This part hangs the fuse holder of a 15 kV cutout, lets it fall open through 165° and be lifted out upward with a hookstick, and passes 100 A to a 28 mm wide copper strip bolted underneath. From the axis of an M8 bolt, at the underside of a 24 mm wide steel tongue with 3 mm pins 8.5 mm ahead and 8 mm to each side, the holder's 12.7 mm journals lie 60 mm ahead and 38.5 mm below; they measure 74 mm over their ends, with cams of 24 mm radius, 51 mm wide overall, between them. Two sprung copper contacts, 13 mm wide, are riveted on 19 mm to either side, 23.7 and 30.9 mm ahead and 1.4 mm below; arc recoil may lift the holder about 2 mm, its fall ends with an estimated 37 N m, and 30,000 hinges a year go to salty, rainy sites.

One casting has to be bearing, stop and conductor. Brass conducts and stands the weather bare, and in a sand mould a core can form the inside, with its ledges and lugs.

- **Cheeks:** 7 mm thick and 54 mm apart, which leaves the cams 1.5 mm on each side. Ribs stiffen them outside.
- **Pockets:** 13 mm for the 12.7 mm journals. The throats above stay open for lifting out and widen to about 20 mm between two horns, which guide the journals in.
- **Lugs:** one pair stands just under 2 mm above the cams and takes the recoil. A lower pair ends the swing at 165°, with faces that press the journals into their pockets.
- **Seats:** milled flat for the tongue, the strip and the contacts. 

The cheeks have little in reserve against 37 N m, so drop tests must settle it. In the open throats only weight and the stop's faces keep the open holder in.

CAD program (CadQuery, mm):

```python
"""Hinge. x points ahead and z up; the M8 bolt's axis is at x = 51.5, y = 0 and the tongue's underside at z = -130."""

import cadquery as cq
from math import copysign, cos, degrees, radians, sin, sqrt, tan

CAST_DRAFT = 1.5
STOCK = 1.5
BOLT_HOLE = 9
BOLT_X = 51.5
DOWELS = [(60, -8), (60, 8)]
HOUSING_END = 134
COVER = 4
TONGUE_Z = HOUSING_END - COVER
TONGUE_W = 24
JOURNAL, LEAN = (111.5, -168.5), 1.2
JOURNAL_END = 37
POCKET_D = 13
SWING = 165
CHEEK_IN, CHEEK_OUT, RIB_W, RIB_H, NECK_IN, NECK_Y, HINGE_PLAY = 27, 34, 3.5, 2, 18, 26, 1
HORN_X, HORN_Z, HORN_LEAD = 112, (-149, -137), 1.8  # the horns open toward their tips
HINGE_PAD, HINGE_PAD_T, FLARE = (41, 70), 5, (65, 74)
LEDGE_TOP, LEDGE_IN, LEDGE_END = -126.5, 13, 88.5
THROAT_SLOPE, THROAT_RUN, THROAT_L, SEAT_R = 16, 7.8, 10, 6.35
CHEEK = [(47.5, -124, 1.5), (68.5, -124, 2), (70.5, LEDGE_TOP, 2), (93, LEDGE_TOP, 2), (95.5, -117.5, 1.5), (100, -117.5, 1.5), (102.5, -140, 10),
         (102.5, -155), (104, -161), (107.8, -175.2, 5), (118.2, -172.2, 5), (115, -161, 2), (119.5, -153, 4), (122, -137.5, 2), (128, -137.5, 2),
         (128, -185, 3), (121, -190, 8), (112, -193, 2), (110.5, -188.5, 1.5), (112.5, -186.5), (98.5, -186.5, 16), (85, -161, 10), (74, -142.5, 3), (51, -140, 2)]
RIBS = [[(76.5, -128), (76.5, -139, 8), (107, -177.3, 8), (125, -177.3, 4), (125, -170)], [(97.8, -121), (100, -140, 10), (100, -168)]]
RIVET_HOLE = 3.1
RIVET_GRIP = 7
RIVET_X = (75.2, 82.4)
CONTACT_T = 1.21
CONTACT_W = 13
CONTACT_Y = 19
BACKUP_T = 0.91
RECOIL_LUG, STOP_LUG, HINGE_LUG_H = [(-13.8, 21.7, 1), (-6, 25.5), (-15.5, 42, 1)], (10.5, 9, 15), 8
STRIP_W = 28


def step(point, length, angle):
    """The point that lies a length away in the side view, at an angle from +x toward +z."""
    return point[0] + length * cos(radians(angle)), point[1] + length * sin(radians(angle))


LEDGE_UNDER = LEDGE_TOP - RIVET_GRIP + CONTACT_T + BACKUP_T
HINGE_SEATS = [(-TONGUE_Z, 1, 26, 78, TONGUE_W + 1), (-TONGUE_Z - HINGE_PAD_T, -1, 26, 78, STRIP_W + 1),
               (LEDGE_UNDER, -1, HINGE_PAD[1] + 0.1, 95, 2 * CONTACT_Y + CONTACT_W + 1)]  # milled for tongue, strap and contacts
THROAT = step(JOURNAL, THROAT_RUN, 90 + THROAT_SLOPE)


def rounded(points, inset=0):
    """The corners of an outline: start and end, then middle and centre of the arc where they have a radius."""
    places = [cq.Vector(*p[:2]) for p in points]
    before, after = places[-1:] + places[:-1], places[1:] + places[:1]
    inset = copysign(inset, sum(p.cross(q).z for p, q in zip(places, after)))
    corners = []
    for point, o, p, q in zip(points, before, places, after):
        a, b = (p - o).normalized(), (q - p).normalized()
        along, bend = a + b, a.dot(b)
        p = p + cq.Vector(-along.y, along.x) * (inset / (1 + bend))
        if len(point) == 2:
            corners.append((p, p))
            continue
        r = point[2] - inset * copysign(1, a.cross(b).z)
        reach = r * sqrt((1 - bend) / (1 + bend))
        inward = (b - a).normalized()
        centre = p + inward * (r / sqrt((1 + bend) / 2))
        corners.append((p - a * reach, p + b * reach, centre - inward * r, centre))
    return corners


def outline(points, plane="XZ", offset=0, inset=0):
    """A closed wire through corners, rounded where they have a radius."""
    corners = rounded(points, inset)
    wire = cq.Workplane(plane).workplane(offset=offset).moveTo(corners[-1][1].x, corners[-1][1].y)
    for start, end, *arc in corners:
        wire = wire.lineTo(start.x, start.y)
        if arc:
            wire = wire.threePointArc(arc[0], end)
    return wire.close()


def band(path, t):
    """The corners of the edge view of a strip of thickness t along a middle line."""
    points = [cq.Vector(*p[:2]) for p in path]
    lefts = [cq.Vector(a.y - b.y, b.x - a.x).normalized() for a, b in zip(points, points[1:])]
    sides = {1: [], -1: []}
    for p, corner, a, b in zip(points, path, lefts[:1] + lefts, lefts + lefts[-1:]):
        for side, edge in sides.items():
            q = p + (a + b) * (side * t / 2 / (1 + a.dot(b)))
            edge.append((q.x, q.y, *[r + t * (side * a.cross(b).z < 0) for r in corner[2:]]))
    return sides[-1] + sides[1][::-1]


def tapered(points, depth, angle=CAST_DRAFT):
    """An outline raised from XY with draft on all its walls."""
    inset, rise = depth * tan(radians(angle)), cq.Vector(0, 0, depth)
    low, high = rounded(points), rounded(points, inset)
    faces = [cq.Face.makeFromWires(outline(points, "XY").val(), []),
             cq.Face.makeFromWires(outline(points, "XY", depth, inset).val(), [])]
    for i, (start, end, *arc) in enumerate(low):
        # flat wall up to this corner
        wall = [low[i - 1][1], start, high[i][0] + rise, high[i - 1][1] + rise]
        faces.append(cq.Face.makeFromWires(cq.Wire.makePolygon(wall, close=True), []))
        if arc:  # conical wall round the corner
            centre = arc[1]
            section = cq.Wire.makePolygon([centre, start, high[i][0] + rise, centre + rise], close=True)
            u, v = start - centre, end - centre
            wedge = cq.Solid.revolve(section, [], degrees(u.getAngle(v)), centre, centre + u.cross(v).normalized())
            faces.append(cq.Workplane(obj=wedge).faces("%CONE").val())
    return cq.Solid.makeSolid(cq.Shell.makeShell(faces))


def pierce(points, z, size, depth=20):
    """Pins to cut holes with, centred on a height."""
    return cq.Workplane("XY", origin=(0, 0, z)).pushPoints(points).circle(size / 2).extrude(depth / 2, both=True)


def drafted(points, depth, base=0, angle=CAST_DRAFT):
    """A cast feature on both sides of the parting, y = 0."""
    half = tapered(points, depth, angle).moved(cq.Location(cq.Plane.XZ((0, -base, 0))))
    return cq.Workplane(obj=half).mirror("XZ", union=True)


def hinge_plan(neck, cheek, shift=0):
    """A top view that is narrow at the bolt and flares to the cheeks."""
    side = [(0, neck), (FLARE[0] + shift, neck, 3), (FLARE[1] + shift, cheek, 3), (150, cheek)]
    return outline([(x, -y, *r) for x, y, *r in side] + side[::-1], "XY")


def hinge_inside():
    return hinge_plan(NECK_IN, CHEEK_IN, 0.5)


def hinge_casting():
    far, pad_top, pad_under, ledge_under = 250, STOCK - TONGUE_Z, -TONGUE_Z - HINGE_PAD_T - STOCK, LEDGE_UNDER - STOCK
    # between the walls: all but the bolt pad, the two ledges and the lugs
    room = hinge_inside().extrude(-far)
    ledge = [(LEDGE_IN, 0), (LEDGE_IN, ledge_under), (CHEEK_IN, ledge_under, 2), (CHEEK_IN, -far), (CHEEK_OUT, -far), (CHEEK_OUT, 0)]
    for side in (1, -1):
        room = room.cut(outline([(side * y, *rest) for y, *rest in ledge], "YZ", HINGE_PAD[1]).extrude(LEDGE_END - HINGE_PAD[1]))
    tongue = TONGUE_W / 2 + HINGE_PLAY
    saddle = [(tongue, pad_top, 2), (tongue, 0), (CHEEK_OUT, 0), (CHEEK_OUT, pad_under)]
    room = room.cut(outline(saddle + [(-y, *rest) for y, *rest in saddle[::-1]], "YZ").extrude(HINGE_PAD[1]))
    low, width, height = STOP_LUG
    stop = [(0, low, 1), (width, low, 1), (width, low + height, 1), (0, low + height, 1)]
    for lug, turn in ((RECOIL_LUG, 0), (stop, -SWING - LEAN)):
        near = (
            outline(lug, "XZ", CHEEK_IN - HINGE_LUG_H)
            .extrude(HINGE_LUG_H)
            .rotate((0, 0, 0), (0, -1, 0), turn)
            .translate((JOURNAL[0], 0, JOURNAL[1]))
        )
        room = room.cut(near).cut(near.mirror("XZ"))
    mouth = [(CHEEK_IN, HORN_Z[0]), (CHEEK_IN + HORN_LEAD, HORN_Z[1])]
    room = room.union(outline(mouth + [(-y, z) for y, z in mouth[::-1]], "YZ", HORN_X).extrude(far))

    part = drafted(CHEEK, CHEEK_OUT)
    part = part.intersect(hinge_plan(NECK_Y, CHEEK_OUT).extrude(-far))
    part = part.cut(room)
    pad = [(HINGE_PAD[0], pad_under), (BOLT_X, pad_under), (BOLT_X, pad_top), (HINGE_PAD[0], pad_top)]
    part = part.union(outline(pad).extrude(TONGUE_W / 2, both=True))
    for rib, height in zip(RIBS, (RIB_H, RIB_H / 2)):
        part = part.union(drafted(band(rib, RIB_W), height, CHEEK_OUT, 15))
    return part


def throat():
    """The journal's way into its pocket."""
    r, top = POCKET_D / 2, step(THROAT, THROAT_L, 90)
    return (
        cq.Workplane("XZ")
        .moveTo(*step(JOURNAL, r, THROAT_SLOPE))
        .lineTo(*step(THROAT, r / cos(radians(THROAT_SLOPE / 2)), THROAT_SLOPE / 2))
        .lineTo(*step(top, r, 0))
        .threePointArc(step(top, r, 90), step(top, r, 180))
        .lineTo(*step(THROAT, r, 180))
        .threePointArc(step(THROAT, r, 180 + THROAT_SLOPE / 2), step(THROAT, r, 180 + THROAT_SLOPE))
        .lineTo(*step(JOURNAL, r, 180 + THROAT_SLOPE))
        .threePointArc(step(JOURNAL, r, 270 + THROAT_SLOPE), step(JOURNAL, r, THROAT_SLOPE))
        .close()
    )


part = hinge_casting()
for z, up, rear, front, width in HINGE_SEATS:
    seat = (
        cq.Workplane("XY", origin=((rear + front) / 2, 0, z))
        .rect(front - rear, width)
        .extrude(up * 3 * STOCK)
        .edges("|Z")
        .fillet(SEAT_R)
    )
    part = part.cut(seat)
part = part.cut(throat().extrude(JOURNAL_END, both=True))
part = part.cut(pierce([(BOLT_X, 0)], -TONGUE_Z, BOLT_HOLE))
part = part.cut(pierce([(x, y) for x in RIVET_X for y in (-CONTACT_Y, CONTACT_Y)], LEDGE_TOP, RIVET_HOLE))
part = part.cut(pierce(DOWELS, -TONGUE_Z, RIVET_HOLE))

result = part
```
